The largest dies of a turret punch press sit in holders on the lower turret. Depths are below the die's top; x runs along the turret's rim and y toward its axis, from the station's centre.

- Die: 125.4 mm in diameter, 30.2 mm high. It may carry a 5 mm key pin on the +y side. It must not rise with the sheet, yet be lifted out level with tongs.
- Turret face: 70 mm deep. It has a pocket 112 mm square and 5 mm deep with 10 mm corners, a 96 mm slug hole, and M10 threads at (57, 68) and (−57, −68).
- Screws are tightened from the rim with a socket up to 32 mm across.
- Room: 90 mm to each side in x, 105 mm inward, and outward to the turret's rim at 90 mm.
- Load: 179 kN of punching force and 16 kN of spring, straight down.
- 120 a year.

The holder has to put a heavy die exactly over its station and pass 195 kN into the turret. It is milled from 42CrMo4 and blackened.

A square tenon, 111.98 mm wide, fits the turret's pocket and fixes both place and angle, so the bolts only clamp. It is 4 mm high in a 5 mm pocket, and the load goes through the wide sole instead.

The base is 147 x 164 mm and 25 mm thick. Its bolts stand at two opposite corners, 88.5 mm from the centre. The 145 mm boss ends at 72.5 mm, which leaves just the 16 mm that half a socket needs.

The pocket is 125.42 mm wide and 20.2 mm deep, with a chamfered mouth. The die rests on a ring of about 4,700 mm², at 41 N/mm². An M6 set screw on the rim side holds it down. Three slots cut through the wall and reach 3 mm under the die: one takes the key pin, and the two at the sides let tongs lift the die level.

The model, in OpenSCAD:

```openscad
// Die holder D.

$fn = 192;
eps = 0.01;

clearance = 11;
lower_disc_z = -70;

die = 125.4;
slug = 96;

die_height = 30.2;
die_proud = 10;
die_base = 25;
die_bolt_room = 32;  // a socket reaches the holders' bolts between the turrets
die_lead_in = 1.5;
guide_key = 5.02;
die_tenon = [16, 4];
die_pin_z = -20;
die_keyway_z = [-die_height - 3, -die_proud];
tenon_play = 0.02;  // a die holder's tenon fits a pocket that is milled in the stations' set-up
tenon_r = 10;

die_boss_d = round(die) + 20;
lead = 1;
sole = lower_disc_z;
seat_z = sole + die_base;
bolt_circle = die_boss_d + die_bolt_room;
bolt_angle = 50;
base_size = [die_boss_d + 2, 2 * round(bolt_circle / 2 * sin(bolt_angle)) + 28];
tenon_width = slug + die_tenon[0] - tenon_play;


// A cylinder between two heights.
module barrel(d, z) {
    translate([0, 0, z[0]]) cylinder(d = d, h = z[1] - z[0]);
}

module rounded(size, r) {
    offset(r = r) square([size[0] - 2 * r, size[1] - 2 * r], center = true);
}

module tenon() {
    translate([0, 0, sole - die_tenon[1]])
        linear_extrude(die_tenon[1] + eps)
            rounded([tenon_width, tenon_width], tenon_r + 1);
}

module base() {
    translate([0, 0, sole]) linear_extrude(die_base) rounded(base_size, 10);
}

module boss() {
    barrel(die_boss_d, [sole, -die_proud - lead]);
    translate([0, 0, -die_proud - lead])
        cylinder(d1 = die_boss_d, d2 = die_boss_d - 2 * lead, h = lead);
}

module die_keyway() {
    translate([0, die / 2 + 5, die_keyway_z[0]])
        linear_extrude(die_keyway_z[1] - die_keyway_z[0] + eps)
            rounded([guide_key, 18], 2.5);
}

// What a thick turret die seat has round it: slug hole, lead-in, keyway and the thread for the set screw.
module die_pocket() {
    barrel(slug, [sole - die_tenon[1] - 1, 0]);
    translate([0, 0, -die_proud - 2 * die_lead_in])
        cylinder(r1 = die / 2 - die_lead_in, r2 = die / 2 + die_lead_in + eps, h = 2 * die_lead_in + eps);
    // Large dies have one at each side too, where tongs reach under them and lift them square.
    for (turn = [0, 90, -90]) rotate([0, 0, turn]) die_keyway();
    // It holds the die down; the key pin on the far side sets its angle.
    translate([0, -die / 2 - 10, die_pin_z]) rotate([90, 0, 0]) barrel(6, [-12, 15]);
}

// Across the corners.
module die_holder_screws() {
    for (turn = [0, 180])
        rotate([0, 0, bolt_angle + turn])
            translate([bolt_circle / 2, 0, seat_z])
                barrel(clearance, [-40, eps]);
}


difference() {
    union() {
        tenon();
        base();
        boss();
    }
    barrel(die + 0.02, [-die_height, 0]);
    die_pocket();
    die_holder_screws();
}
```
